Three small lamps light a toy robot's eyes and smile. The part wanted spreads their light so that each shape glows evenly in blue. 100,000 a year; drops from 850 mm.

Datum: midway between the eyes, on the rear face of a black mask; heights up, in mm.

- The mask is 1.1 thick and curved to a sphere of radius about 230, whose centre lies behind it, 15.2 below the datum. A clear visor lies against its front.
- Its windows are two upright ovals, 13.6 × 24, at ±17.1, and a curved slot for the smile, 1.7 wide and 7.4 between end centres, which lie 9.7 below; its middle sags 0.8 lower.
- Mask bosses, under 5 across, stand on the middle line at heights −21.2 and 18.8.
- A lamp hood presses from behind with a rim of 53.2 × 28.6 outside, centred 1 below the datum. Two walls in it, at ±8.5, separate the lamps.
- The lamps' board stands about 16 behind the mask.

The glow should fill each window right up to the visor, so the lenses go through the mask. They stop 0.15 mm short of the visor and have 0.15 mm of clearance in their windows.

They stand on one common plate, 54 × 29.4 mm and 1.1 mm thick, curved like the mask. The hood's rim presses on the plate's border and clamps it against the mask, so the part needs no screws. The plate also ends clear of the mask's bosses.

Behind each eye the lens is hollowed, which keeps its wall at 1.1 mm too. A solid lens would be about 2 mm thick and let less light through. The smile is too narrow to hollow and stays solid.

Translucent blue polystyrene scatters and tints the light in one step. It is brittle, but here it lies enclosed between mask and hood. Injection moulding forms plate and lenses together, drawn along the line of sight.

CAD program (OpenSCAD, mm):

```openscad
// Eye diffuser.
//
// Drawn in its place on the toy: z is up and the face looks to -y. The brief's datum lies at (0, -34.2, 107.2).

$fn = 96;

GAP = 0.15;
FACE_R = 230;
FACE_Z = 92;
FACE_Y = -36.9;
VISOR_T = 1.1;  // the clear visor alone
FACE_T = 2.2;   // and with the black mask behind it
EYE_X = 17.1;
EYE_Z = 107.2;
EYE_SIZE = [13.6, 24];
SMILE_W = 7.4;
SMILE_Z = 97.5;
SMILE_SAG = 0.8;
SMILE_T = 1.7;
DIFFUSER_SIZE = [54, 29.4];
DIFFUSER_T = 1.1;
LIGHT_Z = 106.2;
SIDES = [1, -1];

BALL_ANGLE = 10.5;  // half angle of the sphere's cap, wider than the diffuser
BALL_DEPTH = 20;
BALL_STEPS = 20;

front = FACE_Y + VISOR_T + GAP;

function polar(r, degrees) = [r * cos(degrees), r * sin(degrees)];

// Extrudes an x-z profile through the face, from y = -45 to y = -25.
module through_face() {
    translate([0, -25, 0])
        rotate([90, 0, 0])
            linear_extrude(20)
                children();
}

// A rectangle with round corners.
module pad(size, radius) {
    offset(r = radius)
        square([size[0] - 2 * radius, size[1] - 2 * radius], center = true);
}

// The solid behind the face's sphere, moved to y.
module face_ball(y) {
    translate([0, y + FACE_R, FACE_Z])
        rotate([90, 0, 0])
            rotate_extrude()
                polygon([
                    [0, FACE_R - BALL_DEPTH],
                    [FACE_R * sin(BALL_ANGLE), FACE_R - BALL_DEPTH],
                    for (i = [BALL_STEPS:-1:0])
                        let (a = BALL_ANGLE * i / BALL_STEPS)
                            [FACE_R * sin(a), FACE_R * cos(a)]
                ]);
}

// The two oval light windows, drawn through the face.
module eyes(more) {
    through_face()
        for (s = SIDES)
            translate([s * EYE_X, EYE_Z])
                scale([EYE_SIZE[0] / 2 + more, EYE_SIZE[1] / 2 + more])
                    circle(r = 1);
}

// An arc-shaped slot with round ends.
module smile(more) {
    r = (pow(SMILE_W / 2, 2) + pow(SMILE_SAG, 2)) / (2 * SMILE_SAG);
    half = asin(SMILE_W / 2 / r);
    t = SMILE_T / 2 + more;
    n = 24;
    translate([0, SMILE_Z - SMILE_SAG + r])
        polygon([
            for (i = [1:n - 1]) polar(r + t, -90 - half + 2 * half * i / n),
            for (i = [0:n]) polar(r, -90 + half) + polar(t, -90 + half + 180 * i / n),
            for (i = [1:n - 1]) polar(r - t, -90 + half - 2 * half * i / n),
            for (i = [0:n]) polar(r, -90 - half) + polar(t, 90 - half + 180 * i / n)
        ]);
}

module eyes_and_smile(more) {
    eyes(more);
    through_face() smile(more);
}

module eye_diffuser() {
    difference() {
        union() {
            intersection() {
                through_face()
                    translate([0, LIGHT_Z])
                        pad(DIFFUSER_SIZE, 5);
                face_ball(FACE_Y + FACE_T);
            }
            intersection() {
                eyes_and_smile(-GAP);
                face_ball(front);
            }
        }
        face_ball(FACE_Y + FACE_T + DIFFUSER_T);
        intersection() {
            eyes(-GAP - DIFFUSER_T);
            face_ball(front + DIFFUSER_T);
        }
    }
}

eye_diffuser();
```
